- Arm-carrying beam of a take-out robot, fixed at one end and free at the other.
- Datum: middle of its section; y from the carriage's middle toward the mould. Its steel foot supports it underneath up to y = 105.
- One side carries two rails at z ±50, from y 85 to 1,365, on 4 mm steel strips. M5 screws every 60 mm start at y = 125.
- Between the rails, the heads of two M5 screws at z −16, y 126 and 1,020, trip the arms' home switches.
- On top, belt blocks pull with up to 1.1 kN. Each has four M8 screws at x ±11: y 37 and 53, and y 1,397 and 1,413.
- The other side holds a cable tray by M5 screws at z −52, y 130, 400, 760, 1,000 and 1,240.
- Twelve 6 mm lines enter at the fixed end; six leave at y 520 and six at 680.
- Load: 38 kg at y 1,150 and 34 kg at y 616, hung about 100 mm to one side; 3.4 m/s² sideways.
- 300 a year.

The load hangs far out and to one side, so the beam needs depth, resistance to twist and a hollow for cables. A rectangular tube gives all three. It is S235, 150 x 50 x 6 mm, sawn to 1,531 mm.

On edge its second moment, less the rounded corners, is 5.41 million mm⁴. The outer arm, 1,045 mm beyond the support, bends it by 373 × 1,045³ / (3 × 210,000 × 5.41 million) = 0.12 mm. Sideways, under acceleration, the same arm bends it by about 0.26 mm.

The 6 mm wall is tapped directly for rails, belt blocks and tray. With the strip, a rail screw has 10 mm of thread.

Two 50 mm ports let the cables out. They sit at mid-height, where vertical bending stresses the wall least.

The beam runs from y −105 to 1,426, ending 13 mm past the last screws. Holes are drilled in a jig after the strips are welded on.

CAD program (CadQuery, mm):

```python
"""Crosswise beam."""

import cadquery as cq

BOTH = (-1, 1)
RAIL_PITCH = 60
CROSS_W = 50
CROSS_H = 150
CROSS_WALL = 6
CROSS_R = 9
CROSS_Y = (-105, 1426)
CROSS_RAIL_Z, CROSS_RAIL_L, CROSS_RAIL_MID = 50, 1280, 725
CROSS_BLOCK_FACES = (61, 1389)
CROSS_BLOCK_SCREWS = [(11 * s, y) for s in BOTH for y in (-24, -8)]
CROSS_PORTS, CROSS_PORT_D = {"runner": 520, "main": 680}, 50
CROSS_TRAY_SCREWS = [(y, 23) for y in (130, 400, 760, 1000, 1240)]
HOME_SWITCH = (-70, -16)
ARM_Y = {"runner": 196, "main": 1090}


def rail_holes(length, middle=0):
    count = (length - 30) // RAIL_PITCH + 1
    return [middle + RAIL_PITCH * (k - (count - 1) / 2) for k in range(count)]


def cross_block_screws():
    """The far block is the near one turned over."""
    near, far = CROSS_BLOCK_FACES
    return [(x, near + y) for x, y in CROSS_BLOCK_SCREWS] + [(x, far - y) for x, y in CROSS_BLOCK_SCREWS]


def bar(width, height, radius):
    return (
        cq.Workplane("XZ", origin=(0, CROSS_Y[0], 0))
        .rect(width, height)
        .extrude(CROSS_Y[0] - CROSS_Y[1])
        .edges("|Y")
        .fillet(radius)
    )


side = CROSS_W / 2
rail_side = cq.Workplane("YZ", origin=(-side, 0, 0))
tray_side = cq.Workplane("YZ", origin=(side, 0, 0))
top = cq.Workplane("XY", origin=(0, 0, CROSS_H / 2))

beam = bar(CROSS_W, CROSS_H, CROSS_R).cut(
    bar(CROSS_W - 2 * CROSS_WALL, CROSS_H - 2 * CROSS_WALL, CROSS_R - CROSS_WALL)
)

# Threads at their major diameter
beam = (
    beam.copyWorkplane(rail_side)
    .pushPoints([(y, s * CROSS_RAIL_Z) for y in rail_holes(CROSS_RAIL_L, CROSS_RAIL_MID) for s in BOTH])
    .circle(5 / 2)
    .cutBlind(CROSS_WALL)
    .copyWorkplane(rail_side)
    .pushPoints([(y + HOME_SWITCH[0], HOME_SWITCH[1]) for y in ARM_Y.values()])
    .circle(5 / 2)
    .cutBlind(CROSS_WALL)
    .copyWorkplane(top)
    .pushPoints(cross_block_screws())
    .circle(8 / 2)
    .cutBlind(-CROSS_WALL)
    .copyWorkplane(tray_side)
    .pushPoints([(y, z - CROSS_H / 2) for y, z in CROSS_TRAY_SCREWS])
    .circle(5 / 2)
    .cutBlind(-CROSS_WALL)
    .copyWorkplane(tray_side)
    .pushPoints([(y, 0) for y in CROSS_PORTS.values()])
    .circle(CROSS_PORT_D / 2)
    .cutBlind(-CROSS_WALL)
)

result = beam
```
